When a gripper is swapped, the robot's adapter must find its old place along the gripper's beam. Give the adapter's T-nuts something solid to run against in two of the beam's slots, near one end.

Heights are below the slot's face, lengths from the beam's end. The slot's mouth is 8 wide between lips 4.5 thick. Beneath, it is 20 wide, and its floor lies at 12.2. An end cap, fitted afterwards, continues the slot as a notch 9 wide, 10 deep and 12 long. The adapter lies flat on the face, so nothing may rise above it. Use no more than 15 mm of the slot.

Expect a push of 200 N along the slot. It should be possible to fix and release the stop from the face with a hand tool. 1,000 a year.

I jam the stop between floor and lips, which needs no hole in the beam. An M4 set screw, 10 mm long, goes through it and pushes on the floor, and two wings press up under the lips. At 1 N m the screw pushes with about 1,250 N. With friction of 0.15 at floor and lips that holds 375 N against the 200.

The body is 7.6 mm wide, for 0.2 mm of play a side in the mouth, and its top sits 2.5 mm below the face. The wings reach 13.5 mm across and are 2.5 mm thick, with 1.5 mm fillets where their front ends meet the body. The whole is 14 mm long, but a 4 mm nose lies in the cap's notch, so only 10 mm of slot is used.

Free-cutting steel gives the M4 thread a firm hold in 4.5 mm. It is milled from flat bar, tapped, tumbled and zinc-plated. Two fine V-grooves run along the top.

The part in CadQuery (millimetres):

```python
"""Slot stop. Its top is z = 0 and its screw the origin; the nose, toward -X, reaches into the cap's notch."""

import cadquery as cq

M4 = (4, 0.7, 3.3)
LIP = 4.5
STOP_L = 14
STOP_NOSE = 4
STOP_W = 7.6
STOP_TOP = 2.5
STOP_SCREW_IN = 3.5
STOP_GROOVE, STOP_GROOVE_PITCH = 0.4, 3  # two V-grooves along the top
STOP_T, STOP_WINGS = 4.5, 13.5

nose, wing_t = STOP_SCREW_IN + STOP_NOSE, STOP_TOP + STOP_T - LIP
wing_x = STOP_NOSE + 2 - nose

wings = cq.Workplane("XY", origin=(wing_x, 0, -STOP_T)).box(
    STOP_L - STOP_NOSE - 2, STOP_WINGS, wing_t, centered=(False, True, False)
)
grooves = (
    cq.Workplane("YZ")
    .rarray(STOP_GROOVE_PITCH, 1, 2, 1)
    .polygon(4, 2 * STOP_GROOVE)
    .extrude(STOP_L, both=True)
)
screw_hole = cq.Workplane("XY").circle(M4[0] / 2).extrude(-STOP_T)

stop = (
    cq.Workplane("XY", origin=(-nose, 0, -STOP_T))
    .box(STOP_L, STOP_W, STOP_T, centered=(False, True, False))
    .union(wings)
    .edges("|Z")
    .edges(
        cq.selectors.BoxSelector(
            (wing_x - 0.1, -STOP_W / 2 - 0.1, -STOP_T),
            (wing_x + 0.1, STOP_W / 2 + 0.1, 0),
        )
    )
    .fillet(1.5)
    .cut(grooves)
    .cut(screw_hole)
)

result = stop
```
